- Carries one wheel of a sewer crawler and drives it from gears inside a sealed body.
- Distances in mm run outward from the crawler's middle plane.
- Ball bearings: 12 x 21 x 5 at 2 to 7, which must slide on, and 15 x 32 x 9 at 50 to 59, which locates the axle. The first sits in a block of the body that ends at 8.
- Gears and spacer, bore 12, fill 10 to 50 and need 0.3 end play; key 4 x 4 x 22 at 27 to 49.
- Rotary seal for a 20 mm shaft at 61 to 67, with gritty sewage outside.
- A loose collar lies at 69 to 73, then a wheel hub of bore 17 up to 89.5; key 5 x 5 x 14 at 74 to 88. An M8 screw with washer clamps the hub.
- The axle enters from outside, through gears already in place.
- Wheel load 230 N at 147.5; torque 17.5 N m at peak, when the gear adds up to 1,170 N at 41 in the same plane. On the two rear axles a bevel gear brings the torque in, with up to 910 N at 27, also in that plane.
- 800 a year.

Grit under the seal decides the material: stainless 420, turned and keyseated, then hardened and ground on the seats and the seal land.

The axle has to pass through its gears, so its diameters fall inward from 20 to 15 to 12 mm. The tip is 11.98 and slides into the inner bearing. The 20 mm part from 59 to 69 backs the outer bearing, runs in the seal and takes the wheel's clamping force. The 17 mm end stops at 89, half a millimetre inside the hub's face, so the screw clamps the hub and not the axle.

A clip groove at 8.55 to 9.7 leaves the gears their 0.3 play. Wheel and bevel gear bend it there with only about 4.3 N m on a rear axle, (230 × 93 + 910 × 27.5)/50 × 4.6, and a front axle is bent less. In the plane of the wheel load, bending is highest under the gear of a front axle: 230 × 93 × 36.5/50 + 1,170 × 36.5 × 13.5/50 = 27,100 N mm on 132 mm³, or 205 MPa, which hardened 420 carries. A rear axle is bent less there, since its gear and bevel gear push opposite ways.

The model, in OpenSCAD:

```openscad
// Stub axle.

$fn = 96;

BEVEL_FRONT = 26;
BEVEL_SPACER = [12.1, 18, 16];
AXLE_PLAY = 0.3;  // the end play of gears and spacer lets the axle's clip into its groove
SPACER_Y = BEVEL_FRONT - BEVEL_SPACER[2];
AXLE_CLIP_Y = SPACER_Y - AXLE_PLAY;  // beside the block, where the axle is hardly bent and the clip keeps the block's bearing in its seat
INNER_BEARING_Y = 2;
AXLE_BEARING_Y = 50;
AXLE_TIP_D = 11.98;  // slides into the block's bearing, which floats on it
AXLE_SHOULDER = 69;
AXLE_END = 89;
GEAR_KEY = [4, 22, 38];
WHEEL_KEY = [5, 14, 81];
PITCH = 1.25;  // M8
eps = 0.01;

function key_floor(key, shaft) = shaft / 2 - (key[0] == 4 ? 2.5 : 3);

// Depth with run-out, rounded to a tenth.
function run_out(depth) = round(10 * (depth + 1.6 * PITCH + 0.05)) / 10;

module key_seat(key, shaft) {
    width = key[0];
    length = key[1];
    middle = key[2];
    translate([key_floor(key, shaft), 0, middle])
        rotate([90, 0, 90])
            linear_extrude(shaft - key_floor(key, shaft))
                hull()
                    for (side = [-1, 1])
                        translate([0, side * (length - width) / 2])
                            circle(d = width);
}

// A hole down from the axle's end.
module hole(d, depth) {
    translate([0, 0, AXLE_END - depth])
        cylinder(d = d, h = depth + eps);
}

// Blind thread for a screw that enters by engaged, with run-out and core hole below.
module tapped(size, engaged) {
    thread = run_out(engaged);
    hole(size, thread);
    hole(size - PITCH, run_out(thread));
}

tip = AXLE_TIP_D / 2;

difference() {
    rotate_extrude()
        polygon([
            [0, INNER_BEARING_Y - 1],
            [tip - 0.6, INNER_BEARING_Y - 1],
            [tip, INNER_BEARING_Y - 0.4],
            [tip, AXLE_CLIP_Y - 1.15],
            [4.5, AXLE_CLIP_Y - 1.15],
            [4.5, AXLE_CLIP_Y],
            [6, AXLE_CLIP_Y],
            [6, AXLE_BEARING_Y + 0.5],
            [7, AXLE_BEARING_Y + 0.5],
            [7.5, AXLE_BEARING_Y + 1],
            [7.5, AXLE_BEARING_Y + 9],
            [10, AXLE_BEARING_Y + 9],
            [10, AXLE_SHOULDER - 0.5],
            [9.5, AXLE_SHOULDER],
            [8.49, AXLE_SHOULDER],
            [8.49, AXLE_END - 0.6],
            [7.89, AXLE_END],
            [0, AXLE_END]
        ]);
    key_seat(GEAR_KEY, 12);
    key_seat(WHEEL_KEY, 17);
    tapped(8, 12.5);
}
```
